A rotor carries four rows of magnets on a steel core 43 mm across. Between each two rows we need a part that sets where the magnets go while their adhesive cures, and then stays in.

Each row has eight arc magnets at 45 degrees, each 36 degrees wide, 19.1 mm long and 2.5 mm thick, with an inner radius of 21.55 mm. Rows repeat every 20.25 mm along the shaft. Seen from the output end, each row is turned 3.75 degrees counter-clockwise from the one behind it. That angle cancels the motor's cogging, so assembly must not be able to get it wrong. A sleeve of 48.35 mm bore slides over everything afterwards.

The rotor turns at up to 4000 rpm and gets hot. It must not short the magnets' field. Three go in each motor, 9000 a year.

The angle has to be in the part itself, so I make a ring with teeth on both faces that stand in the gaps between magnets. The eight front teeth are turned 3.75 degrees from the eight rear ones. One piece then sets pitch and skew for both rows, without a fixture.

The ring is 1 mm thick, which leaves 19.25 mm between rings for a 19.1 mm magnet. The gaps are 9 degrees wide and the teeth 8.6, so a magnet has under 0.2 mm of play at their roots. The teeth are 8 mm long, and those from the next ring do not meet them. With an outside of 47.9 mm the ring stays below the magnets and clear of the sleeve.

Glass-filled PBT is non-magnetic and stands the heat. At 9000 a year a mould is justified, and the teeth have 1 degree of draft to leave it.

The model, in CadQuery:

```python
"""Magnet spacer. A ring between two rows of magnets. Its teeth stand in the rows' gaps, and set their pitch and skew."""

import math
import cadquery as cq

FRAME = 86  # NEMA 34
HALF = FRAME / 2
DRAFT = 1
GLUE = 0.05
SLOTS = 12
POLES = 8
MAGNET_ROWS = 4
MAGNET_T = 2.5
SKEW = 360 / math.lcm(SLOTS, POLES) / MAGNET_ROWS  # from row to row, so that the rows' cogging cancels
CAGE_T, CAGE_TOOTH, CAGE_PLAY, CAGE_TOOTH_ARC = 1, 8, 0.1, 8.6  # the spacers between the rows
CORE_D = 43
ROTOR_D = CORE_D + 2 * (GLUE + MAGNET_T)


def polar(radius, angle):
    return radius * math.cos(math.radians(angle)), radius * math.sin(math.radians(angle))


outer = ROTOR_D / 2 - CAGE_PLAY
inner = CORE_D / 2 + CAGE_PLAY
inset = CAGE_TOOTH * math.tan(math.radians(DRAFT))

# One tooth on +X, narrowing upwards on all four sides
wedge = (
    cq.Workplane("XY")
    .polyline([(0, 0), polar(HALF, -CAGE_TOOTH_ARC / 2), polar(HALF, CAGE_TOOTH_ARC / 2)])
    .close()
    .extrude(CAGE_TOOTH, taper=DRAFT)
)
tooth = (
    cq.Workplane("YZ")
    .polyline([(inner, 0), (outer, 0), (outer - inset, CAGE_TOOTH), (inner + inset, CAGE_TOOTH)])
    .close()
    .revolve(360, (0, 0, 0), (0, 1, 0))
    .intersect(wedge)
)

spacer = cq.Workplane("XY").circle(outer).circle(inner).extrude(CAGE_T)
for row_tooth, turn in ((tooth.mirror("XY"), 0), (tooth.translate((0, 0, CAGE_T)), SKEW)):
    for i in range(POLES):
        angle = 180 / POLES + turn + i * 360 / POLES
        spacer = spacer.union(row_tooth.rotate((0, 0, 0), (0, 0, 1), angle))

result = spacer
```
